To steer its front wheel through ±90°, a robot needs 300 driven gears a year that mesh with an 18-tooth pinion of module 2.5 and 20° pressure angle, at a centre distance of 112.5 mm and a ratio of 4:1. The gear lies on the flat top of the wheel's fork, round a 52 mm collar that stands 23 mm high, and the fork has four M8 threads at ±31.1 mm along and ±24.9 mm across. A fixed plate 28 mm above the fork limits the height of gear and screw heads together; the steering torque is 60 N m, 150 at peak, and the air is damp.

A ratio of 4:1 to 18 teeth gives 72 teeth and a 180 mm pitch circle. At peak the teeth carry 150 / 0.09 = 1,670 N. With a face 20 mm wide, the root stress is about 1,670 / (20 × 2.5 × 0.43) = 78 MPa, so plain C45 does without hardening. The blank is turned from a sawn billet, hobbed and drilled. Bare C45 would rust in the damp air, so the gear is then blackened and oiled, and its teeth are greased when it is fitted.

The gear is a flat disc. With M8 button heads on top it stands 24.4 mm high, which leaves 3.6 mm under the plate. Its 52.1 mm bore centres it on the collar.

Four 9 mm holes match the fork's threads, about 40 mm from the axis. Each screw has to hold about 940 N at peak by friction, and 9 mm of steel remains between hole and bore. I thin the teeth by 0.15 mm for running clearance. The wheel uses only half the teeth, but a full ring is simplest to hob.

CAD program (build123d, mm):

```python
"""Steering gear."""

import math
from build123d import *

MODULE = 2.5
GEAR_TEETH = 72
GEAR_W = 20
BACKLASH = 0.15
SIDES = (-1, 1)  # right, left
CUT = Mode.SUBTRACT


def sin(a):
    return math.sin(math.radians(a))


def cos(a):
    return math.cos(math.radians(a))


def ring_of(r, count, start=0.0, centre=(0, 0)):
    return [(centre[0] + r * cos(start + 360 * k / count), centre[1] + r * sin(start + 360 * k / count)) for k in range(count)]


def outline(corners):
    """A face through corners (u, v) or (u, v, radius)."""
    points = [Vector(c[0], c[1]) for c in corners]
    runs = []
    for k, (corner, p) in enumerate(zip(corners, points)):
        r = corner[2] if len(corner) > 2 else 0
        a, b = (points[k - 1] - p).normalized(), (points[(k + 1) % len(points)] - p).normalized()
        half = a.get_angle(b) / 2
        lead = r * cos(half) / sin(half)
        runs.append((p + a * lead, p + (a + b).normalized() * (r / sin(half) - r), p + b * lead) if r else (p, p, p))
    edges = []
    for (a, m, b), following in zip(runs, runs[1:] + runs[:1]):
        if (a - b).length > 1e-6:
            edges.append(Edge.make_three_point_arc(a, m, b))
        if (b - following[0]).length > 1e-6:
            edges.append(Edge.make_line(b, following[0]))
    face = Face(Wire(edges))
    return face if face.normal_at().Z > 0 else -face


def holes(d, points):
    """Round holes in the sketch at hand."""
    with Locations(*[tuple(p) for p in points]):
        Circle(d / 2, mode=CUT)


def teeth(count):
    """An involute spur gear's outline, 20 degrees, with a tooth on +x."""
    pitch_r = MODULE * count / 2
    base, root, tip = pitch_r * cos(20), pitch_r - 1.25 * MODULE, pitch_r + MODULE
    involute = lambda r: math.degrees(math.tan(a := math.acos(min(base / r, 1))) - a)
    half = lambda r: 90 / count - math.degrees(BACKLASH / 2 / pitch_r) + involute(pitch_r) - involute(r)
    polar = lambda r, a: Vector(r * cos(a), r * sin(a))
    start, step, edges = max(base, root), 360 / count, []
    radii = [start + (tip - start) * f for f in (0, 0.15, 0.4, 0.7, 1)]
    for a in (k * step for k in range(count)):
        for s in SIDES:
            edges.append(Edge.make_spline([polar(r, a + s * half(r)) for r in radii]))
            if base > root:
                edges.append(Edge.make_line(polar(root, a + s * half(base)), polar(base, a + s * half(base))))
        edges.append(Edge.make_three_point_arc(polar(tip, a - half(tip)), polar(tip, a), polar(tip, a + half(tip))))
        edges.append(Edge.make_three_point_arc(polar(root, a + half(start)), polar(root, a + step / 2), polar(root, a + step - half(start))))
    return Face(Wire(edges))


def flat_plate(z, t, corners, *drilled):
    """A level plate from z up, in the part at hand."""
    with BuildSketch(Plane.XY.offset(z)) as sketch:
        add(corners if isinstance(corners, Face) else outline(corners))
        for d, points in drilled:
            holes(d, points)
    extrude(sketch.sketch, t)


GEAR_SCREWS = ring_of(44, 4, 45)

with BuildPart() as p:
    flat_plate(0, GEAR_W, teeth(GEAR_TEETH), (52.1, [(0, 0)]), (9, [(x, y * 0.8) for x, y in GEAR_SCREWS]))

result = p.part
```
